A worm lifts the camera arm of a crawler, and its motor has to be held in line with it. This part joins the motor to the worm's bracket and also closes the front bearing's bore.

Take the worm's axis as datum. The bracket's end face is 47 mm wide and 28 mm high, with two M4 threads 18.5 mm to either side of the axis and a 22 mm bearing bore. A 16 x 22 mm shim ring in that bore pushes against your part with up to 600 N when the lift's clutch slips. The motor is 28 mm in diameter, with a 10 mm boss 2 mm high and two M3 threads on a 20 mm circle, level with the M4 ones. Its shaft reaches 20 mm and fits closely in the worm's bore.

Nothing may stand proud on the bracket's side. The space is dry. We build 120 a year.

A flat plate does all of this, so it is cut by laser from 5 mm sheet of 5052 aluminium, then reamed and countersunk.

Its outline is the bracket's face, 47 x 28 mm, with 3 mm corners. The motor's boss enters a 10 mm hole. The laser holds only about 0.1 mm, too coarse for this fit, so it cuts the hole at 9.7 mm and a reamer opens it to 10 H8. The motor's two screws come from the bracket's side and must lie flush under the shim, hence the countersinks. The shim still bears on the plate between them.

The thrust settles the thickness. Each M4 screw takes 300 N, 18.5 mm from the axis, while each half of the shim pushes about 6 mm from it. Across the boss's hole 18 mm of width remains: 300 x 12.5 / (18 x 5² / 6) = 50 MPa, low for this alloy. The thickness also gives the M3 countersinks their full depth. The M4 screws pass through 4.5 mm holes, where their 7 mm heads clear the motor by 1 mm. These holes let the plate shift by 0.25 mm each way: the motor's shaft, pushed into the worm's bore, brings it in line, and only then are the M4 screws tightened.

The part in build123d (millimetres):

```python
"""Lift motor plate. z = 0 is the motor's side."""

import math
from build123d import *

LIFT_MOTOR = dict(d=28, gear=35, can=42, encoder=0, boss=10, pcd=20, screw=3, holes=2, shaft=6, out=20)
BRACKET_X = (23.5, 31)
BRACKET_DECK = 14
PLATE_T = 5
PLATE_SCREWS = [(-18.5, 0), (18.5, 0)]  # on either side of the worm, whose forward thrust the plate takes
SUNK_HEAD = {3: (6.72, 2), 4: (8.96, 2.5), 5: (11.2, 3)}  # ISO 10642: head diameter, key


def polar(r, angle):
    return r * math.cos(math.radians(angle)), r * math.sin(math.radians(angle))


def ring_of(r, count, start=0):
    return [polar(r, start + k * 360 / count) for k in range(count)]


def panel(plane, u, v, radius=0):
    """A rectangle from u[0] to u[1] and v[0] to v[1]."""
    with BuildSketch(plane) as sketch:
        with Locations((sum(u) / 2, sum(v) / 2)):
            Rectangle(u[1] - u[0], v[1] - v[0])
        if radius:
            fillet(sketch.vertices(), radius)
    return sketch.sketch


def span(width, middle=0):
    return middle - width / 2, middle + width / 2


def level(z):
    return Plane.XY.offset(z)


def motor_holes(motor):
    return ring_of(motor["pcd"] / 2, motor["holes"], 45 if motor["holes"] == 4 else 0)


def lift_plate_outline():
    return panel(Plane.XY, span(2 * BRACKET_X[0]), span(2 * BRACKET_DECK), 3)


with BuildPart() as plate:
    extrude(lift_plate_outline(), amount=PLATE_T)
    with Locations(level(PLATE_T)):
        Hole(LIFT_MOTOR["boss"] / 2, PLATE_T)
        with Locations(*PLATE_SCREWS):
            Hole(2.25, PLATE_T)
        with Locations(*motor_holes(LIFT_MOTOR)):
            CounterSinkHole(1.7, SUNK_HEAD[3][0] / 2 + 0.1, PLATE_T, 90)

result = plate.part
```
